Two upright plates, 8 mm thick with outer faces 160 mm apart, carry a robot arm on its turret. Their rear edges slope up at 66° from a knee and are straight for 119 mm. Design the cover that closes the gap between these edges over at least 70 mm of the slope, against rubble and prying fingers. Along the middle of each edge are M3 threads at 47, 65, 83 and 101 mm from the knee. It carries no planned load, though it may be leant on or knocked, and it must come off for service. Weight counts, because it turns with the arm. Two a year will be made.

A flat sheet is enough, as both edges lie in one plane. I take 1.5 mm 5052, laser-cut to 80 × 160 mm, so that it ends flush with the outer faces and leaves no lip to catch. It weighs 80 × 160 × 1.5 × 0.00268 = 51 g.

The sheet covers the slope from 25 to 105 mm above the knee. That takes in all eight threads, with 2.3 mm of metal beyond the top pair of holes.

Four screws to a side, 18 mm apart, hold the 80 mm edges down, so a thin sheet can't gape along the plates. The 160 mm edges are free over the 144 mm between the plates, and bow when someone leans on the sheet. With 100 N in the middle, shared by the full 80 mm, that is 100 × 144³ / (48 × 70 000 × 22.5) = 3.9 mm if the screws clamp nothing, at 120 MPa. 5052-H32 yields at 160 MPa or more, so the sheet springs back; a push right at a free edge bends that edge further. The screws also make it a shear panel that steadies the two plates against each other. The holes are 3.4 mm, which allows for small errors between the plates. Folded flanges would stiffen it further, but they would need a press brake and more room, for no load that asks for them.

The part in FreeCAD (millimetres):

```python
"""Turret apron. x runs up the slope from the sheet's lower edge, which lies 25 mm from the knee; z = 0 is the face on the plates."""

import FreeCAD as App
import Part
from FreeCAD import Vector

CLEARANCE = {2.5: 2.9, 3: 3.4, 4: 4.5, 5: 5.5, 6: 6.6}
LINK_T = 10
LINK_GAP = 2
ARM_Y = 60
CHEEK_Y = ARM_Y + LINK_T + LINK_GAP
CHEEK_T = 8
APRON_L = 80
APRON_T = 1.5
APRON_SCREWS = (22, 40, 58, 76)


def top(points, z):
    """Mouths of holes in a face that looks up."""
    return [Vector(x, y, z) for x, y in points]


def drill(shape, d, mouths, depth):
    return shape.cut([Part.makeCylinder(d / 2, depth, p, Vector(0, 0, -1)) for p in mouths])


def clear(shape, m, mouths, depth):
    return drill(shape, CLEARANCE[m], mouths, depth)


APRON_HOLES = [(x, s * (CHEEK_Y + CHEEK_T / 2)) for x in APRON_SCREWS for s in (1, -1)]

apron = Part.makeBox(APRON_L, 2 * (CHEEK_Y + CHEEK_T), APRON_T, Vector(0, -(CHEEK_Y + CHEEK_T), 0))
apron = apron.makeFillet(3, [e for e in apron.Edges if e.BoundBox.ZLength > APRON_T / 2])
apron = clear(apron, 3, top(APRON_HOLES, APRON_T), APRON_T)

result = apron
Part.show(result)
```
